- Datum: the face where the frame's hub meets the shaft, z 0; z runs rearward.
- Job: carry a picker's swinging frame and turn it through 90 degrees.
- Frame hub, aluminium: bore 30, from z −49 to 0, keyway 8 wide. A 9 mm washer sunk in its front takes an M12 countersunk screw. A locking screw with a 5.5 mm dog point enters at z −24, opposite the keyway.
- Ball bearings: 35 × 72 × 17 from z 14 to 31, and 30 × 62 × 16 from z 132 to 148.
- Crank: bore 30, z 157 to 205, keyway 8 wide. It is slit, and an M8 screw clamps it on the shaft.
- A housing circlip with a 59 mm opening sits from z 11.5 to 14. It is fitted after the shaft, from the front.
- Loads: 20 kg centred at z −314; 982 N across the shaft at z 190.5, from the crank, with up to 100 N m of torque.
- 400 a year, in oil mist.

The weight gives 196 × 0.314 = 62 N m at the hub. A key and a sliding fit alone would rock, so the shaft has a 54 mm collar and the M12 screw draws the hub hard against it. The face opens only if the clamping falls below about 7 kN. The housing's circlip still passes over the collar. The shaft's end stops 1 mm short of the washer, so the screw pulls on the hub and not on the shaft.

At the rear bearing, 982 × 50.5 = 50 N m and the torque together give about 40 MPa in 30 mm. C45 needs no heat treatment for that.

The shaft is turned between chuck and centre, and its diameters step down from the collar toward the crank, so the bearings are pressed on from the rear and the crank slides on after them. Journals are ground to k5. Each bearing sits between a shoulder and a circlip groove. Both keyways lie on the same side, 4 mm deep, and a 6 mm hole takes the dog point.

The part in OpenSCAD (millimetres):

```openscad
// Swing shaft, along z toward the rear. The brief's datum, the hub's face, is at z -86 here.

$fn = 96;
eps = 0.5;

// Bearings: bore, outside diameter, width
FRONT_BEARING = [35, 72, 17];  // 6207
REAR_BEARING = [30, 62, 16];  // 6206
FRONT_BEARING_X = -72;
REAR_BEARING_X = 46;
HUB_FRONT = -135;
HUB_REAR = -86;
HUB_BORE = 30;
HUB_WASHER_T = 9;
HUB_DRAW = 1;
COLLAR_D = 54;
COLLAR_L = 9;
SHOULDER_D = 45;
SHAFT_FRONT = HUB_FRONT + HUB_WASHER_T + HUB_DRAW;
SHAFT_THREAD = [12, 24, 1.75];  // diameter, depth, pitch
CRANK_X = 71;
CRANK_L = 48;
KEY = [8, 7, 32, 4];  // DIN 6885 A, in hub and crank: width, height, length, depth in the shaft
FRONT_RING = [33, 1.6];  // groove diameter, groove width
REAR_RING = [28.6, 1.6];
ROOT_X = -110;
DOG_HOLE = [6, 3];  // diameter, depth; in the shaft, for the hub screw's dog point

SHAFT_REAR = CRANK_X + CRANK_L;
SHAFT_NECK = FRONT_BEARING_X + FRONT_BEARING[2] + 6;
JOURNALS = [FRONT_BEARING[0] + 0.01, REAR_BEARING[0] + 0.01];  // k5
REAR_JOURNAL_END = REAR_BEARING_X + REAR_BEARING[2] + 1;
CRANK_SEAT = REAR_BEARING[0] - 0.03;

// Diameter, z
SWING_SHAFT = [
    [HUB_BORE - 2, SHAFT_FRONT],
    [HUB_BORE - 0.03, SHAFT_FRONT + 1],
    [HUB_BORE - 0.03, HUB_REAR],
    [COLLAR_D, HUB_REAR],
    [COLLAR_D, HUB_REAR + COLLAR_L],
    [SHOULDER_D, HUB_REAR + COLLAR_L + 2],
    [SHOULDER_D, FRONT_BEARING_X],
    [JOURNALS[0], FRONT_BEARING_X],
    [JOURNALS[0], SHAFT_NECK],
    [34, SHAFT_NECK + 2],
    [34, REAR_BEARING_X],
    [JOURNALS[1], REAR_BEARING_X],
    [JOURNALS[1], REAR_JOURNAL_END - 0.5],
    [CRANK_SEAT, REAR_JOURNAL_END],
    [CRANK_SEAT, SHAFT_REAR - 1],
    [CRANK_SEAT - 2, SHAFT_REAR],
];

// Revolves a profile of [diameter, z].
module turned(profile) {
    rotate_extrude()
        polygon([for (p = profile) [p[0] / 2, p[1]]]);
}

// A round-ended slot along x, between two centres.
module oblong(length, width) {
    hull()
        for (side = [-1, 1])
            translate([side * (length - width) / 2, 0])
                circle(d = width);
}

module groove(ring, z) {
    rotate_extrude()
        translate([ring[0] / 2, z])
            square([10, ring[1]]);
}

// Cuts from the keyway's floor out of the shaft, toward -x.
module keyway(key, z, d) {
    translate([key[3] - d / 2, 0, z])
        rotate([0, -90, 0])
            linear_extrude(10)
                oblong(key[2], key[0]);
}

// A tapped hole along z: the thread's diameter, then the core drilled three pitches deeper.
module tapped(thread) {
    core = round((thread[0] - thread[2]) * 10 + 0.01) / 10;
    translate([0, 0, -eps]) {
        cylinder(d = thread[0], h = thread[1] + eps);
        cylinder(d = core, h = thread[1] + 3 * thread[2] + eps);
    }
}

difference() {
    turned([[0, SHAFT_FRONT], each SWING_SHAFT, [0, SHAFT_REAR]]);

    groove(FRONT_RING, FRONT_BEARING_X + FRONT_BEARING[2]);
    groove(REAR_RING, REAR_BEARING_X + REAR_BEARING[2]);

    keyway(KEY, (SHAFT_FRONT + HUB_REAR) / 2, HUB_BORE);
    keyway(KEY, CRANK_X + CRANK_L / 2, REAR_BEARING[0]);

    translate([HUB_BORE / 2 + eps, 0, ROOT_X])
        rotate([0, -90, 0])
            cylinder(d = DOG_HOLE[0], h = DOG_HOLE[1] + eps);

    translate([0, 0, SHAFT_FRONT])
        tapped(SHAFT_THREAD);
}
```
